Two battery isolators sit under a survey boat's 3 mm ASA stern deck, each worked by a key from above. We need the piece on top of the deck that the isolator is drawn up against, so that the screws do not bear on the plastic. That is 80 a year, in sun and salt.

Taking the key's axis and the deck's top as datum, the isolator's neck is 22 across and stands 2 mm above the deck. The key's shoulder, 20 across, turns just over it, at 2.1 mm. The isolator has two M5 threads 20 mm either side of the axis. The screw heads are 9.5 across. A hand turns the key through 90° with about 0.5 N m.

The neck's height settles the thickness: 2 mm sheet finishes flush with it, and the key's 20 mm shoulder turns over the neck without reaching the plate.

The load is light, 0.5 N m over 40 mm, or about 12 N a screw. What matters is spreading the clamping force over the plastic deck. I make the plate 62 by 54, which leaves 2.2 mm beyond the screw heads at the short side, and round the corners at 12 mm so that they do not catch ropes or hands.

It is laser cut from 5052, tumbled to take the edges off and powder coated against salt. The middle hole is 22.5 for the neck, and the two screw holes are 5.5.

The model, in OpenSCAD:

```openscad
// Switch plate.

$fn = 96;
eps = 0.01;

THIN = 2;  // the plate's sheet
CLEAR = 5.5;
KEY_HOLE = 22.5;
KEY_PLATE = [62, 54];
KEY_SCREWS = [[0, -20], [0, 20]];

module bore(d, z0, z1, spots = [[0, 0]]) {
    for (p = spots)
        translate([p[0], p[1], z0 - eps])
            cylinder(d = d, h = z1 - z0 + 2 * eps);
}

module block(size, radius = 3) {
    linear_extrude(size[2])
        offset(r = radius)
            square([size[0] - 2 * radius, size[1] - 2 * radius], center = true);
}

// holes: [diameter, spots].
module flat_plate(size, radius, holes) {
    difference() {
        block(size, radius);
        for (hole = holes)
            bore(hole[0], 0, size[2], hole[1]);
    }
}

flat_plate([KEY_PLATE[0], KEY_PLATE[1], THIN], 12,
           [[KEY_HOLE, [[0, 0]]], [CLEAR, KEY_SCREWS]]);
```
